A multistage coolant pump hangs its impellers on a long, thin shaft. This plain bearing steadies the shaft near its lower end, in the liquid.

- Datum: the flat steel plate on which the bearing stands, which has a 17.5 mm hole for the shaft.
- Shaft sleeve: silicon carbide, 16 mm diameter, running through at 3,450 rpm.
- Steel cap over the bearing: 21 mm bore; the underside of its lip is 7.2 mm above the datum. The lip is 1 mm thick with an 18 mm hole, and a 4 mm slot crosses it on a diameter.
- Radial load 100 N, no axial load. The bearing must not turn with the shaft.
- Lubricated only by coolant with abrasive fines, up to 90 °C.
- One per pump, 10,000 a year.

Fines would wear a soft bush, so it is silicon carbide like its sleeve: pressed, fired, then ground inside and out. The bore is 16.06 mm, which gives 0.06 mm of play. Over its 7 mm length, 100 N makes 100/(16 × 7) = 0.9 MPa.

A press fit is a poor way to hold it. Between 20 and 90 °C the steel cap's 21 mm bore grows about 0.019 mm more than the ceramic, and the grip would fade. The bush therefore sits loose, at 20.92 mm outside, with 0.2 mm of end play under the lip.

Two dogs on its upper face stop it from turning. They are 3.6 mm wide and 1.2 mm high, and stand in the lip's 4 mm slot. Pressing forms them along with the body. The ring's edges have 0.3 mm chamfers, since sharp ceramic edges chip.

The part in build123d (millimetres):

```python
"""Guide bush. Two dogs keep it from turning, so that it needs no tight fit in hot liquid."""

from build123d import *

BUSH_D = 20.92
BUSH_BORE = 16.06
BUSH_L = 7
DOG_W = 3.6
HOLDER_D = 24
HOLDER_L = 8.2
UP = (Align.CENTER, Align.CENTER, Align.MIN)


def rod(d, z0, z1, mode=Mode.ADD, at=((0, 0),)):
    """Cylinders from z0 up to z1."""
    with Locations([(x, y, z0) for x, y in at]):
        return Cylinder(d / 2, z1 - z0, align=UP, mode=mode)


def drilled(d, z0, z1, at=((0, 0),)):
    rod(d, z0, z1, Mode.SUBTRACT, at)


def make_ring(outside, bore, length, edge=0):
    with BuildPart() as ring:
        rod(outside, 0, length)
        drilled(bore, 0, length)
        if edge:
            chamfer(ring.edges().filter_by(GeomType.CIRCLE), edge)
    return ring.part


stock = 0

with BuildPart() as bush:
    add(make_ring(BUSH_D + stock, BUSH_BORE - stock, BUSH_L, 0.3 + stock / 2))
    with BuildSketch(Plane.XY.offset(BUSH_L)):
        Circle(BUSH_D / 2 - 0.35)
        Circle(BUSH_BORE / 2 + 0.35, mode=Mode.SUBTRACT)
        Rectangle(HOLDER_D, DOG_W, mode=Mode.INTERSECT)
    extrude(amount=HOLDER_L - BUSH_L)

result = bush.part
```
